The most heavily loaded gear of a servo runs on a pin, and each end of that pin needs a support in a glass-filled nylon housing.

1. The pin is hardened steel, 1.5 mm in diameter, and must slide in by hand during assembly.
2. Each support sits in a round boss 4.4 mm across, with 2.0 mm of depth for it.
3. Radial load: up to 107 N at the worse end, at stall.
4. The support must stay in its boss when the pin is drawn out.
5. The pin enters from the open side of the boss and can't be seen at one end.
6. Dry, greased surroundings.
7. Two per servo, so 100,000 a year.

Straight in the nylon, the pin would press with 107 / (1.5 x 2) = 36 MPa. A bush 2.8 mm across spreads the same load to 19 MPa and still leaves 0.8 mm of plastic round it in the boss.

Brass C360 suits a part this small at 100,000 a year: it is turned, knurled, drilled and parted off in one set-up. The knurl keeps it in the boss. The bore is 1.51, a slip fit on the pin, and a broach sizes it.

The two ends differ. The outside has a lead-in at the end that enters the boss, and the bore has a 0.3 mm chamfer at the other, where the pin has to find its way in unseen.

CAD program (CadQuery, mm):

```python
"""Bush."""

import cadquery as cq

LEAD_IN, EDGE_BREAK = 0.3, 0.15
SLIP = 0.01
BUSH_D, BUSH_L = 2.8, 2.0
PIN_D = {1: 1.2, 2: 1.2, 3: 1.5}


def turned(points):
    """A half section, as (radius, z), revolved about Z."""
    return cq.Workplane("XZ").polyline(points).close().revolve(360, (0, 0), (0, 1))


def bush_section():
    """Its seat is knurled, and drawn plain"""
    bore, outside = (PIN_D[3] + SLIP) / 2, BUSH_D / 2
    return [(bore, 0), (outside - EDGE_BREAK, 0), (outside, LEAD_IN), (outside, BUSH_L), (bore + LEAD_IN, BUSH_L), (bore, BUSH_L - LEAD_IN)]


result = turned(bush_section())
```
